The lift's spring-applied brake needs a fixed face for its disc to rub on, and something to hold the brake itself.

With the motor axis as centre, two hexagon standoffs with M4 threads stand at (0, ±27). Your piece lies on them and carries the brake on top: a body 46 mm across, held by three M3 screws on a 40 mm circle at 60°, 180° and 300°. Those screws come down through the body and reach 5 mm below it. The friction disc is 34 mm across. A shaft end of 15.6 mm turns through the middle, and a 22 mm hub ends 4 mm below the brake's seat.

The brake holds 0.5 N m and weighs 0.19 kg. It mostly closes at standstill. 1,000 a year, in a dry, closed housing.

A rubbing face that also carries threads points to steel, and everything else about the piece is flat. So it is laser cut from 3 mm S235.

Three millimetres gives the M3 threads one full diameter and leaves 1 mm over the turning hub. The brake's torque puts only 0.5 / 0.054 = 9 N on each standoff, so strength does not decide the thickness.

The outline is a disc of 51 mm, a little larger than the brake's body, with two 12 mm wide ears that run out to the standoffs. Holes of 4.5 mm take the screws there. Small fillets round the corners between disc and ears.

The 18 mm centre hole clears the 15.6 mm shaft end by 1.2 mm all round and leaves an 8 mm wide ring for the friction disc.

The rubbing face must stay flat and free of paint and oil, so the plate is tumbled and only blackened. Blackening is usually sealed with oil, which would cost the brake much of its grip. In the dry housing the plate can do without, so it is ordered unoiled, and its face is degreased before the brake goes on.

The model, in build123d:

```python
"""Brake plate. The brake's disc rubs on its upper face."""

import math
from build123d import *

def polar(radius, angle, centre=(0, 0)):
    return centre[0] + radius * math.cos(math.radians(angle)), centre[1] + radius * math.sin(math.radians(angle))


def bolt_circle(diameter, count, start=0, centre=(0, 0)):
    return [polar(diameter / 2, start + 360 * k / count, centre) for k in range(count)]


def both_sides(*points):
    return [(x, side * y) for x, y in points for side in (1, -1)]


CLEARANCE = {3: 3.4, 4: 4.5, 5: 5.5}
LUG_W = 12
PLATE_R = 3
STANDOFFS = both_sides((0, 27))
BRAKE_PLATE_T = 3
BRAKE_PLATE_R = 25.5
BRAKE_PLATE_BORE = 18
BRAKE_HOLES = bolt_circle(40, 3, 60)


def slot(a, b, width):
    """A round-ended strip with its two centres at a and b."""
    a, b = Vector(a), Vector(b)
    with BuildSketch() as strip:
        with Locations((a + b) / 2):
            SlotCenterToCenter((b - a).length, width, rotation=math.degrees(math.atan2((b - a).Y, (b - a).X)))
    return strip.sketch


def corners(sketch):
    """The vertices at which a sketch's outline has a kink."""
    ends = [(e.position_at(t), e.tangent_at(t)) for e in sketch.edges() for t in (0, 1)]
    ways = lambda v: [way for place, way in ends if (place - Vector(v)).length < 1e-4]
    return [v for v in sketch.vertices() if abs(ways(v)[0].dot(ways(v)[1])) < 0.9999]


def brake_plate_face():
    with BuildSketch() as face:
        Circle(BRAKE_PLATE_R)
        add(slot(*STANDOFFS, LUG_W))
        fillet(corners(face.sketch_local), PLATE_R - 1)
        Circle(BRAKE_PLATE_BORE / 2, mode=Mode.SUBTRACT)
        with Locations(STANDOFFS):
            Circle(CLEARANCE[4] / 2, mode=Mode.SUBTRACT)
    return face.sketch


with BuildPart() as plate:
    extrude(brake_plate_face(), BRAKE_PLATE_T, dir=(0, 0, 1))
    with Locations(BRAKE_HOLES):
        Hole(1.5)

result = plate.part
```
